The insulating body of a 40.5 kV outdoor switch post stands between two iron cups whose outer faces are 510 mm apart, and it must be stiff, as the switch's contacts meet at the end of an arm on top. The lower cup is 100 mm in the bore with its mouth 60 mm above the bottom face, the upper one 92 mm with its mouth 54 mm below the top face; both have floors 12 mm thick under 2 mm of cork, and cement fills the space round the body. It has to withstand 185 kV impulses, at roughly 500 kV per metre of air, and offer 31 mm of surface path per kV in dirty air and rain, while a conductor pulls 750 N sideways at 221 mm above the top face; 1,800 a year are needed.

Two lengths count: 185 kV needs about 370 mm of air, and 31 × 40.5 = 1,256 mm of surface. The cups leave 396 mm between their mouths, so the surface has to be folded.

Thirteen sheds do that, seven of Ø184 and six of Ø158 on a Ø86 core. They add 2 × (7 × 49 + 6 × 36) = 1,118 mm, and the core between them brings the path to about 1,300. Wide and narrow sheds alternate, so the wide rims are 51 mm apart and dripping water bridges them less easily. Their tops slope about 10 to 13° to shed rain.

A silicone-covered glass rod would be lighter, but bends about twice as far at the same core. Porcelain is turned leather-hard, glazed and fired. Its shrinkage scatters the length by about 1%, or 5 mm, and the cups' floors, 486 mm apart, leave only 2 mm for cork at each end; so the body is fired about 10 mm too long, and its ends are then sawn to 482 mm with a diamond blade.

The ends are Ø84 and Ø76, which leaves 8 mm for cement, and two grooves 2 mm deep in each key it. The lower end's upper groove is the weakest section: 750 × 0.69 = 517 N·m on Ø80 gives about 10 N/mm².

The model, in CadQuery:

```python
"""Porcelain."""

from math import cos, radians, sin
import cadquery as cq

POST_H = 510
FOOT_FITTING = dict(root=117, mouth=113, high=60, flange=16, disc=140, bore=100, corner=1.5)
FITTING_FLOOR = 12
CEMENT_COLLAR = 10
CUSHION_T, KEY_ZS, KEY_W, KEY_DEPTH = 2, (25, 41), 10, 2  # cork under the porcelain, and grooves that key the cement
FOOT_END_D, TOP_END_D, CORE_D = 84, 76, 86
SHEDS, SHED_Z, SHED_PITCH, SHED_DS, SHED_RIM, SHED_RISE = 13, 83, 28.6, (184, 158), 3, 11
SHED_SLOPES, SHED_ROOT_R = (3, 11), 6  # degrees under and over a shed
GLAZE_ZS = (FOOT_FITTING["high"] + CEMENT_COLLAR, SHED_Z + (SHEDS - 1) * SHED_PITCH + SHED_RISE)  # the porcelain lies bare between these


def polar(r, angle, centre=(0, 0)):
    return (centre[0] + r * cos(radians(angle)), centre[1] + r * sin(radians(angle)))


def keyed_wall(r, side):
    """A wall at radius r, upward through two grooves; side is 1 where they go outward."""
    return [(r + side * depth, z + share * KEY_W) for z in KEY_ZS for depth, share in ((0, -0.5), (KEY_DEPTH, -0.2), (KEY_DEPTH, 0.2), (0, 0.5))]


end = FITTING_FLOOR + CUSHION_T
core, (low, high) = CORE_D / 2, GLAZE_ZS

section = cq.Workplane("XZ").moveTo(0, end)
for point in [(FOOT_END_D / 2, end), *keyed_wall(FOOT_END_D / 2, -1), (FOOT_END_D / 2, low), (core, low)]:
    section = section.lineTo(*point)
for k in range(SHEDS):
    z, rim = SHED_Z + k * SHED_PITCH, SHED_DS[k % 2] / 2 - SHED_RIM
    under, over = polar(SHED_RIM, -90 - SHED_SLOPES[0], (rim, z)), polar(SHED_RIM, 90 - SHED_SLOPES[1], (rim, z))
    section = (
        section.lineTo(core, z - 1)
        .lineTo(*under)
        .threePointArc((rim + SHED_RIM, z), over)
        .lineTo(core, z + SHED_RISE)
    )
keys = [(r, POST_H - z) for r, z in reversed(keyed_wall(TOP_END_D / 2, -1))]
for point in [(TOP_END_D / 2, high), *keys, (TOP_END_D / 2, POST_H - end), (0, POST_H - end)]:
    section = section.lineTo(*point)

result = (
    section.close()
    .revolve(360, (0, 0, 0), (0, 1, 0))
    .edges("%CIRCLE")
    .filter(lambda e: abs(e.radius() - core) < 0.01 and low + 1 < e.Center().z < high - 1)
    .fillet(SHED_ROOT_R)
)
```
